Small motion-sensor boards have to stay put on a knee brace while its wearer jumps.

- Board: 25.4 × 17.8 × 1.6 mm, about 3 g with its parts, corners rounded by 2.5 mm.
- Seat: flat, smooth ABS, at least 29 mm wide.
- This piece joins the two and must not show beyond the board's edge.
- The board must not rock on it, or the angle reading suffers.
- Landing shocks: taken as 20 g.
- A wrap of tape goes over the board afterwards.
- Indoor use, some sweat; 4,000 a year.

Double-sided foam tape holds the board without screws, and takes up small unevenness between board and seat. A steel-rule die cuts it.

The piece measures 23.4 × 15.8 mm, which keeps it 1 mm inside the board all round. Its corners are rounded by 2 mm, so they do not lift easily.

A shock of 20 g on 3 g is 0.6 N. Over 366 mm² that is under 2 kPa, so strength does not decide the size. Rocking does: the foam covers nearly the whole board and is only 2 mm thick.

The part in build123d (millimetres):

```python
"""Sensor foam."""

from build123d import *

THIN_FOAM_T = 2
SENSOR_L = 25.4
SENSOR_W = 17.8


def rect(x0, x1, y0, y1, z=0, r=0):
    with BuildSketch(Plane.XY.offset(z)) as s:
        with Locations(((x0 + x1) / 2, (y0 + y1) / 2)):
            RectangleRounded(abs(x1 - x0), abs(y1 - y0), r) if r else Rectangle(abs(x1 - x0), abs(y1 - y0))
    return s.sketch


with BuildPart() as p:
    extrude(rect(1 - SENSOR_L / 2, SENSOR_L / 2 - 1, 1 - SENSOR_W / 2, SENSOR_W / 2 - 1, r=2), amount=THIN_FOAM_T)

result = p.part
```
